- Roof of a small truck robot's cab, which also ties the cab's front and rear wall together.
- Datum: inner face of the front wall. The rear wall's inner face is 34.9 mm behind it, and both walls are 2.5 mm thick.
- Each wall has a slot 10.25 wide and 2.75 high on the truck's middle line.
- Side plates stand 55 mm apart and close the roof's ends.
- The rear wall is held only by tabs 10 mm high, with 0.25 mm of play, whose middle is 22 mm below the roof. Its top can lean back, and must not come off the roof.
- Lugs on the front wall bear on the side plates' window frames, so its top can lean forward by 0.3 mm at most.
- There is free space for 3 mm behind the rear wall.
- 2,000 a year; pupils put it together without glue.

A flat plate of 2.5 mm black acrylic, laser-cut, fits both slots with 0.25 mm of play. Its body is 55 x 34.9 mm, so it fills the space between the four neighbours. It can't shift sideways, and lengthwise only as far as the two walls lean.

The two tabs differ. The front one is 2.5 mm long and ends flush with the wall. The rear one is 4 mm long and stands 1.5 mm out behind its wall. That wall can lean back by 0.25 / 10 x 22 = 0.55 mm from the play in its own tabs, and further if a finger bends it. A flush tab would then sit only 1.95 mm deep, less its 0.4 mm chamfer; the longer one still fills the slot. If the roof follows the rear wall back while the front wall leans forward, the front tab still sits 2.5 - 0.55 - 0.3 = 1.65 mm deep, less its chamfer.

The part in CadQuery (millimetres):

```python
"""Cab roof, lying on z = 0 with its rear toward +y.

The origin is the middle of its body, so the front wall's inner face is at y = -17.45.
FRONT_Y and REAR_Y are the walls' inner faces as measured from the truck's axle; only their distance counts here.
"""

import cadquery as cq

T = 2.5  # black cast acrylic; set to the measured sheet for each batch
TAB = 10
LEAD_IN = 0.4  # chamfer on the tip of a tab
INSIDE = 55  # between the side plates
FRONT_Y = -45.3
REAR_Y = -10.4
ROOF_TAB_OUT = 1.5  # behind the rear wall


def tabs(length, width):
    """A strip across a plate whose two ends stand out as tabs."""
    return (
        cq.Workplane("XY")
        .box(length, width, T, centered=(True, True, False))
        .edges("|Z")
        .chamfer(LEAD_IN)
    )


plate = (
    cq.Workplane("XY")
    .box(INSIDE, REAR_Y - FRONT_Y, T, centered=(True, True, False))
    .edges("|Z")
    .fillet(0.5)
    .union(
        tabs(REAR_Y - FRONT_Y + 2 * T + ROOF_TAB_OUT, TAB)
        .rotate((0, 0, 0), (0, 0, 1), 90)
        .translate((0, ROOF_TAB_OUT / 2, 0))
    )
)

result = plate
```
